- Rear cross member of the wheeled base of a wall plastering machine. 300 a year.
- Datum: the middle of the member, x along it.
- It closes the gap between two side members, 35 mm square, whose inner faces are 770 mm apart. Top and bottom lie flush with them.
- Two M6 eye bolts, 45 mm long under the collar, pass through from the back at x = ±317 and mid-height. They hang the operator's step. Each has a 10 mm spacer sleeve around it.
- The lifting carriage can land on its top at x = ±285, with up to 1.4 kN at each point.
- A foot pump hangs below it between x = 10 and 255. Someone standing on its pedal, which overhangs to the rear, puts up to 1.6 kN on this member.
- Wet mortar and knocks.

The member is a short beam held at both ends. A landing puts 1.4 kN × 100 mm = 140 N·m into it, and a person on the pump's pedal at most 1.6 kN × 770 mm / 4 = 308 N·m. I choose 35 × 35 × 1.5 mm box section in S235, with a section modulus of about 2,050 mm³. The larger moment gives 150 MPa, against a yield of 235, and the section is flush with the side members.

It is sawn square to 770 mm, drilled, welded in and powder coated with the base.

The eye bolts would squeeze a 1.5 mm wall flat. So the back wall has a 6.6 mm hole for the bolt alone, and the front wall a 10.5 mm hole that lets the sleeve in. The sleeve stands on the inside of the back wall and takes the clamping. All four holes lie at mid-height, where bending stresses the tube least.

CAD program (build123d, mm):

```python
"""Rear tube."""

from build123d import *

X, Y, Z = Vector(1, 0, 0), Vector(0, 1, 0), Vector(0, 0, 1)
SIDES = (-1, 1)  # left, right; sizes along x are those of the right side
STANDING = (Align.CENTER, Align.CENTER, Align.MIN)
CLEAR = {3: 3.4, 4: 4.5, 5: 5.5, 6: 6.6, 8: 9, 10: 11, 12: 12.5}
HALF = 420
TUBE, TUBE_WALL, TUBE_R = 35, 1.5, 3
SPAN = HALF - TUBE
EYE_X = 317
EYE_SLEEVE_D = 10


def at(point, axis=Z, across=None):
    """The place that stands a piece's z on axis, and its x on across."""
    return Location(Plane(origin=point, x_dir=across or (Y if abs(Vector(axis).X) > 0.9 else X), z_dir=axis))


def holes(points, along, d, depth):
    with Locations(*[at(p, along) for p in points]):
        Cylinder(d / 2, depth, align=STANDING, mode=Mode.SUBTRACT)


def box_tube(plane, size, wall, r, length):
    with BuildSketch(plane) as section:
        RectangleRounded(*size, r)
        RectangleRounded(size[0] - 2 * wall, size[1] - 2 * wall, r - wall, mode=Mode.SUBTRACT)
    extrude(section.sketch, length)


hole_x = EYE_X
d = CLEAR[6]
front_d = EYE_SLEEVE_D + 0.5

with BuildPart() as part:
    box_tube(Plane.YZ.offset(-SPAN), (TUBE, TUBE), TUBE_WALL, TUBE_R, 2 * SPAN)
    holes([(s * hole_x, -TUBE / 2, 0) for s in SIDES], Y, d, TUBE_WALL)
    holes([(s * hole_x, TUBE / 2, 0) for s in SIDES], -Y, front_d, TUBE_WALL)

result = part.part
```
